Design the fixed bearing on which a rocking roller carriage of a small tracked vehicle swings. The carriage's two side plates stand 17 mm apart and clamp a 3 mm round sleeve between them, which turns in your part. Your part is held by two 1 mm ears on the track beam, with holes of 5.15 mm; their outer faces are 12 mm apart, centred between the side plates. The carriage swings by up to 18 degrees, slowly, and may carry 30 N. Sand and water reach the joint. With four on each vehicle, 800 are needed a year.

The motion is slow and small, so a plain bearing is enough. Over the full length the pressure is 30 / (3 x 16.7) = 0.6 MPa.

I turn the boss from stainless 304 bar, since it will be welded to the ears and stand in wet sand. The outside is 5 mm, which slips into the ears' holes. The bore is drilled to 2.9 mm, and reamed to 3.05 mm only after welding, as the welds' shrinkage could close it on the sleeve. This gives the sleeve 0.05 mm of play. That leaves a wall of just under 1 mm.

Its length is 16.7 mm. The side plates clamp on the sleeve, not on the boss, so the carriage keeps 0.15 mm of side play at each end and can't bind. The long bore also guides the carriage against tilting better than two short ears would.

CAD program (build123d, mm):

```python
"""Pivot boss."""

from math import acos, sin, tan
from build123d import *

PIVOT_D = 5
CHEEK_GAP = 17
PIVOT_BORE = 3.05


def rounded(before, corner, after):
    """The corner itself, or start, middle and end of the arc that rounds it."""
    point = Vector(corner[:2])
    if len(corner) == 2:
        return [point]
    back, on = (Vector(before[:2]) - point).normalized(), (Vector(after[:2]) - point).normalized()
    half, radius = acos(back.dot(on)) / 2, corner[2]
    return [point + back * (radius / tan(half)), point + (back + on).normalized() * (radius / sin(half) - radius), point + on * (radius / tan(half))]


class Outline(BaseSketchObject):
    """A polygon through (u, v), or (u, v, radius) where the corner is rounded."""

    def __init__(self, points, mode=Mode.ADD):
        turning = sum(a[0] * b[1] - a[1] * b[0] for a, b in zip(points, [*points[1:], points[0]]))
        ring = list(points if turning > 0 else points[::-1])
        corners = [rounded(a, b, c) for a, b, c in zip(ring[-1:] + ring, ring, ring[1:] + ring[:1])]
        edges = []
        for corner, following in zip(corners, corners[1:] + corners[:1]):
            if len(corner) > 1:
                edges.append(Edge.make_three_point_arc(*corner))
            if (following[0] - corner[-1]).length > 1e-6:
                edges.append(Edge.make_line(corner[-1], following[0]))
        super().__init__(Face(Wire(edges)), mode=mode)


def turned(profile):
    """A round piece about z from its half section, as (diameter, z) or (diameter, z, radius)."""
    with BuildPart() as part:
        with BuildSketch(Plane.XZ):
            Outline([(d / 2, *rest) for d, *rest in profile])
        revolve(axis=Axis.Z)
    return part.part


d = PIVOT_D
bore = PIVOT_BORE
length = CHEEK_GAP - 0.3

result = turned([(bore, 0), (d, 0), (d, length), (bore, length)])
```
